- Task: carry a personnel scanner ahead of a truck's wheel arms, so that it can see past them.
- Datum: the arm's axis where it meets the flat front face of a cross beam. That flat is 80 mm high.
- At the far end a 10 mm plate, 80 wide and 170 high, is welded on. Its middle is 40 mm above the axis. Two M6 threads for the scanner go right through it, 70 mm above and below its middle.
- The wheel arms' tips are 250 mm ahead of the beam. The plate's front face must be ahead of them.
- A lowered cab comes down to 80 mm above the axis, as far as 190 mm ahead of the beam; beyond that there is room for the plate.
- Scanner and plate weigh 2.3 kg. Allow for a 1 kN knock at the tip, without losing the scanner's aim.
- 300 a year, indoors.

Aim matters more than strength here, so the arm has to be stiff in every direction. A square tube is, and it needs only two saw cuts.

The size is 60 x 60 x 5 mm in S355. It sits wholly on the beam's 80 mm flat, so it can be welded all round, and it stays 50 mm below the lowered cab. A 1 kN knock at the tip gives 245 N m, about 15 MPa, and tilts the end by less than 0.02°.

The length is 245 mm. With the 10 mm plate the scanner's seat stands 255 mm out, 5 mm ahead of the wheel arms. Both ends are square and are closed by their neighbours, so the tube has no holes or caps of its own.

The plate's lower M6 thread comes out 30 mm below the axis, right at the tube's lower face, and a weld there would run into it. So at the plate, the weld is left out for 20 mm in the middle of the tube's lower side, and ends 7 mm from the thread on either hand. Some 200 mm of weld remain, ample for the 1 kN. The scanner's screws are M6 x 12: through its 6 mm foot they go 6 mm into the plate, and end 4 mm short of the tube.

CAD program (CadQuery, mm):

```python
"""Scanner arm, drawn standing on the beam's face: z points ahead."""

import cadquery as cq

SCANNER_ARM = dict(type="box", w=60, h=60, wall=5, r=10)
SCANNER_ARM_L = 245


def box_tube(section, length):
    """A length of rectangular tube with rounded corners."""
    w, h, wall, r = section["w"], section["h"], section["wall"], section["r"]
    outside = cq.Workplane("XY").rect(w, h).extrude(length).edges("|Z").fillet(r)
    inside = cq.Workplane("XY").rect(w - 2 * wall, h - 2 * wall).extrude(length).edges("|Z").fillet(r - wall)
    return outside.cut(inside)


def make_scanner_arm():
    # At the plate, the weld leaves out the middle 20 of the lower side (-y), where the plate's lower M6 thread comes out.
    # The scanner's screws, M6 x 12, end inside the plate
    return box_tube(SCANNER_ARM, SCANNER_ARM_L)


result = make_scanner_arm()
```
